This housing joins a nutrunner's gearbox to the torque transducer below it, and carries the gearbox's output bearing. Datum: the transducer's face; heights upward, angles about the spindle.

- Transducer: 46 mm across, with a 24 mm pilot 1.5 mm high. Four M5 screws on a 36 mm circle at 0 degrees enter 9 mm. Two 5 mm dowels on that circle, at 45 and 225 degrees.
- Ring gear: 76 mm across, face at 28 mm, with a 58 mm recess 1.7 mm deep. Four M4 screws from below on a 66 mm circle at 45 degrees, with 8 mm washers. Two 5 mm dowels at 0 and 180 degrees.
- Bearing 15 x 28 x 7 mm, from 17 to 24 mm.
- A 46 mm disc turns above 24.5 mm.
- Passes on 55 Nm; the dowels must hold it if screws slip.
- 20 a year.

If the screws slip, 55 Nm lands on dowels only 36 mm apart: 55 / 0.036 = 1.5 kN each. That is why I choose 7075 and not a softer aluminium.

The shape is a 48 mm neck that widens to a 76 mm flange, 9 mm thick. The step leaves room for the M4 heads and washers under the flange. In the neck, the M5 threads keep 3.5 mm of metal on either side.

Inside, the 24 mm bore centres the transducer's pilot and ends in a shoulder for the bearing. Its seat is 28.05 mm, for bonding. Above it, a 50 mm recess clears the turning disc by 2 mm all round.

Spigot and bearing seat are turned in one chucking, so the gears run true to the output. The dowel holes are 4.97 mm for a press fit and lie within 0.02 mm of true position.

CAD program (CadQuery, mm):

```python
"""Gear flange."""

import cadquery as cq

PITCH = {2.5: 0.45, 3: 0.5, 4: 0.7, 5: 0.8, 6: 1, 8: 1.25, 10: 1.5, 12: 1.75}
CLEAR = {2.5: 2.7, 3: 3.4, 4: 4.5, 5: 5.5, 6: 6.6, 8: 9, 10: 11, 12: 13}
CORE = {2.5: 2.05, 3: 2.5, 4: 3.3, 5: 4.2, 6: 5, 8: 6.8, 10: 8.5, 12: 10.2}
EDGE = 0.5  # lead-in chamfers
GLUE_GAP = 0.05
DOWEL_GRIP = 0.03
DOWEL_D = 5
DOWEL_DEEP = 7
HOLDER_Z = 1251
HOLDER_H = 50
FLANGE_Z = HOLDER_Z + HOLDER_H
BEARING_HEAD_H = 25
PILOT = 24
SENSOR_H = 34
SENSOR_PCD = 36
NECK_D, NECK_H, GEAR_D, GEAR_FLANGE_T = 48, 19, 76, 9
GEAR_PCD, GEAR_PILOT, SPIGOT_H = 66, 58, 1.5
CARRIER_D = 46
SENSOR_Z = FLANGE_Z + BEARING_HEAD_H
NECK_Z = SENSOR_Z + SENSOR_H
RING_Z = NECK_Z + NECK_H + GEAR_FLANGE_T
BEARINGS = {"6000": (10, 26, 8), "6902": (15, 28, 7), "6804": (20, 32, 7), "6002": (15, 32, 9)}

DOWEL_TIGHT = DOWEL_D - DOWEL_GRIP

CARRIER_SEAT = RING_Z - 4  # top of the output carrier's bearing

_, seat, width = BEARINGS["6902"]
top, recess = NECK_H + GEAR_FLANGE_T + SPIGOT_H, CARRIER_SEAT - NECK_Z
gear_face = NECK_H + GEAR_FLANGE_T

neck_r, gear_r, spigot_r = NECK_D / 2, GEAR_D / 2, (GEAR_PILOT - 0.04) / 2
pilot_r, seat_r, carrier_r = PILOT / 2, (seat + GLUE_GAP) / 2, (CARRIER_D + 4) / 2

# Half of the turned piece, as (radius, z)
section = [
    # outside, upward
    (neck_r - EDGE, 0),
    (neck_r, EDGE),
    (neck_r, NECK_H),
    (gear_r - EDGE, NECK_H),
    (gear_r, NECK_H + EDGE),
    (gear_r, gear_face - EDGE),
    (gear_r - EDGE, gear_face),
    (spigot_r, gear_face),
    (spigot_r, top - EDGE),
    (spigot_r - EDGE, top),
    # inside, downward
    (carrier_r + EDGE, top),
    (carrier_r, top - EDGE),
    (carrier_r, recess),
    (seat_r + EDGE, recess),
    (seat_r, recess - EDGE),
    (seat_r, recess - width),
    (pilot_r + EDGE, recess - width),
    (pilot_r, recess - width - EDGE),
    (pilot_r, EDGE),
    (pilot_r + EDGE, 0),
]
flange = cq.Workplane("XZ").polyline(section).close().revolve(360, (0, 0, 0), (0, 1, 0))

# Screw holes through the gear flange
flange = (
    flange.copyWorkplane(cq.Workplane("XY", origin=(0, 0, NECK_H)))
    .polarArray(GEAR_PCD / 2, 45, 360, 4)
    .circle(CLEAR[4] / 2)
    .cutBlind(GEAR_FLANGE_T)
)

# Blind threads, drilled three pitches deeper
for d, depth in [(5, 11), (CORE[5], 11 + 3 * PITCH[5])]:
    flange = (
        flange.copyWorkplane(cq.Workplane("XY"))
        .polarArray(SENSOR_PCD / 2, 0, 360, 4)
        .circle(d / 2)
        .cutBlind(depth)
    )

# Each dowel's shank is pressed into one piece, and its diamond head slips into the other.
flange = (
    flange.copyWorkplane(cq.Workplane("XY"))
    .polarArray(SENSOR_PCD / 2, 45, 360, 2)
    .circle(DOWEL_TIGHT / 2)
    .cutBlind(DOWEL_DEEP)
    .copyWorkplane(cq.Workplane("XY", origin=(0, 0, gear_face)))
    .polarArray(GEAR_PCD / 2, 0, 360, 2)
    .circle(DOWEL_TIGHT / 2)
    .cutBlind(-DOWEL_DEEP)
)

result = flange
```
